A hose balancer hangs from a boom behind our welding robot. We need the short end piece that turns the boom downward and holds the balancer.

The boom is a steel tube, 38 x 2 mm, that rises at 22° to the horizontal; the new piece must point straight down from its end and stay there for good. The balancer has a round plug 33.6 mm across and 20 long, which goes up inside the piece and is held at its middle by an M6 screw with a lock nut. That screw sits 50 mm below the point where the two centre lines meet.

The load is 5 kg of hose, with tugs from every side as the robot moves. It stands in a dusty welding cell. 1,000 a year.

The same 38 x 2 tube as the boom gives the weld two equal walls, and its 34 mm bore takes the plug with 0.4 mm to spare. The inside seam of plain welded tube can stand up by more than that, so this piece is cut from drawn tube. From rising at 22° to hanging straight down is a turn of 112°. Each tube is therefore cut 56° from square, and the two cut faces match all round.

The mitre reaches 19 x tan 56° = 28 mm down on the short side. The plug's top is at 40, so the weld stays clear of it. The piece is 64 mm long on its centre line, which covers the whole plug and leaves 14 mm of tube below the screw.

The 6.6 mm hole goes through both walls, across the plane of the bend, so the screw is held on both sides. Five kilograms put only about 2 N/mm² on the hole's edges. S235 saws, drills and welds easily, and the piece is painted together with post and boom.

The part in CadQuery (millimetres):

```python
"""Boom tip, drawn upside down: the centre lines meet at z = 0, and z runs down to the open end."""

import math
import cadquery as cq

CLEAR = {3: 3.4, 4: 4.5, 5: 5.5, 6: 6.6, 8: 9, 10: 11, 16: 18}
POST_TUBE = (38, 2)
BOOM_RISE = 22
DROP_LENGTH = 64
HANGER_PIN = 50
POST_MITRES = (90 - BOOM_RISE) / 2, (90 + BOOM_RISE) / 2

size = POST_TUBE
length = DROP_LENGTH
start = POST_MITRES[1]

drop = size[0] * math.tan(math.radians(start))
mitre = (
    cq.Workplane("XZ")
    .polyline([(-size[0], -drop), (size[0], -drop), (size[0], drop)])
    .close()
    .extrude(size[0], both=True)
)
pin_hole = (
    cq.Workplane("XZ")
    .center(0, HANGER_PIN)
    .circle(CLEAR[6] / 2)
    .extrude(size[0], both=True)
)

tube = (
    cq.Workplane("XY")
    .workplane(offset=-size[0])
    .circle(size[0] / 2)
    .circle(size[0] / 2 - size[1])
    .extrude(length + size[0])
    .cut(mitre)
    .cut(pin_hole)
)

result = tube
```
